A machine cabinet has a bottom ring and a top ring, and this member forms two opposite sides of each, 600 mm over the corners; ten cabinets a year need 40. At both ends it meets, square and flush, a cross member of 40 mm square tube with 7 mm corner radii, and a 40 mm square upright stands in each corner. On the top ring it carries pads 40 mm square, centred 20, 150, 450 and 580 mm from one end, on which a table rests; one bottom member takes two such pads, standing on edge on its upper face, at 130 and 470 mm. People lean on the table with 500 N, at worst over the middle of a top member, and no tube end may stay open to the hall's dust.

The neighbours are 40 mm square tube, so the same section keeps every face flush. I take S235 with a 3 mm wall, which welds easily and leaves enough metal under the pads' welds.

Between the uprights 520 mm are free. With 500 N in the middle, the bending moment is 500 x 520 / 4 = 65 N m. The section modulus is about 4,560 mm³, so the stress is 14 MPa.

Both ends are sawn at 45°, 600 mm long outside and 520 mm inside. The mitres close the tubes on each other, so no caps are needed, and the weld runs round the whole section. A square butt joint would leave one tube open at each corner.

The rail has no holes. All four are therefore alike, and what they carry is welded on.

CAD program (CadQuery, mm):

```python
"""Cabinet side rail."""

import cadquery as cq

TUBE, TUBE_WALL, TUBE_R = 40, 3, 7
CABINET_Y = 600


def square_tube(length):
    """Frame tube along x, about its middle."""
    bore = TUBE - 2 * TUBE_WALL
    inside = cq.Workplane("XY").box(length, bore, bore).edges("|X").fillet(TUBE_R - TUBE_WALL)
    return cq.Workplane("XY").box(length, TUBE, TUBE).edges("|X").fillet(TUBE_R).cut(inside)


def mitred_rail(length):
    """Its long side is toward -y."""
    middle = (length - TUBE) / 2
    mitres = (
        cq.Workplane("XY")
        .polyline([
            (-middle - TUBE, -TUBE),
            (middle + TUBE, -TUBE),
            (middle - TUBE, TUBE),
            (-middle + TUBE, TUBE),
        ])
        .close()
        .extrude(TUBE, both=True)
    )
    return square_tube(length).intersect(mitres)


result = mitred_rail(CABINET_Y)
```
